- Clear front of a toy puppy's lit eye, the same piece left and right.
- The face has a round hole, 20.7 mm across. Datum: the plane of its rim.
- Behind the rim are two flat seats, 2.15 mm deep and 6 mm wide, at 97° either side of the gaze. They reach 12 mm from the eye's middle.
- A ledge runs between the seats on the gaze's side only, with gaps 4.2 mm wide at its ends. It must allow only one way round.
- A carrier presses from behind, at 3.2 mm depth.
- A black mask and a milky diffuser lie behind the lens. The diffuser, 18.5 mm across where it is gripped, must stay in place until the carrier is on.
- Children poke at it. It may not come out forward.
- 400,000 a year.

It has to be clear and survive poking, which points to polycarbonate, moulded in a polished cavity.

The front is a dome 20.4 mm across, rising 2.2 mm, with an even wall of 1 mm so that it shows no sink marks. From its edge two legs, 4 mm wide and 1 mm thick, run back to 3.2 mm depth. Each ends in a tab 1.05 mm thick that reaches out to 11.2 mm. The tabs span 22.4 mm, so they cannot pass the 20.7 mm hole, and the carrier clamps them on the seats without play.

The legs stand at 97° to the gaze, not 90°. Turned half round, they miss the gaps beside the ledge, so the eye cannot be fitted looking the wrong way. Between them they pinch the diffuser by 0.04 mm a side, enough to hold it during assembly. The gate is on a tab, out of sight.

The model, in build123d:

```python
"""Eye lens."""

from build123d import *

EYE_R = 10.2
EYE_SAG = 2.2
EYE_DEEP = 3.2
LENS_T = 1
LENS_TAB_W = 4
LENS_TAB_R = 11.2
LENS_TAB_T = 1.05
LENS_TAB_TURN = 97
EYE_BALL_R = (EYE_R**2 + EYE_SAG**2) / (2 * EYE_SAG)
FAR = 60  # past any piece
CUT, KEEP = Mode.SUBTRACT, Mode.INTERSECT
SIDES = (-1, 1)  # right, left


def eye_ball(depth):
    """What lies so deep under the eye's dome, or deeper."""
    return Solid.make_sphere(EYE_BALL_R - depth, Plane((0, 0, EYE_SAG - EYE_BALL_R), x_dir=(0, 0, -1), z_dir=(1, 0, 0)))


def lens_legs(start, end, width=LENS_TAB_W):
    """Two legs on the lens's rim, between these radii, seen from the front."""
    with BuildSketch(Plane.XY.offset(-EYE_DEEP)) as legs:
        for way in SIDES:
            Rectangle(FAR / 2, width, rotation=way * LENS_TAB_TURN, align=(Align.MIN, Align.CENTER))
        Circle(end, mode=KEEP)
        Circle(start, mode=CUT)
    return legs.sketch


with BuildPart() as lens:
    Cylinder(EYE_R, 2 * EYE_DEEP)
    add(eye_ball(LENS_T), mode=CUT)
    extrude(lens_legs(EYE_R - LENS_T, EYE_R), amount=EYE_DEEP)
    extrude(lens_legs(EYE_R - LENS_T, LENS_TAB_R), amount=LENS_TAB_T)
    add(eye_ball(0), mode=KEEP)

result = lens.part
```
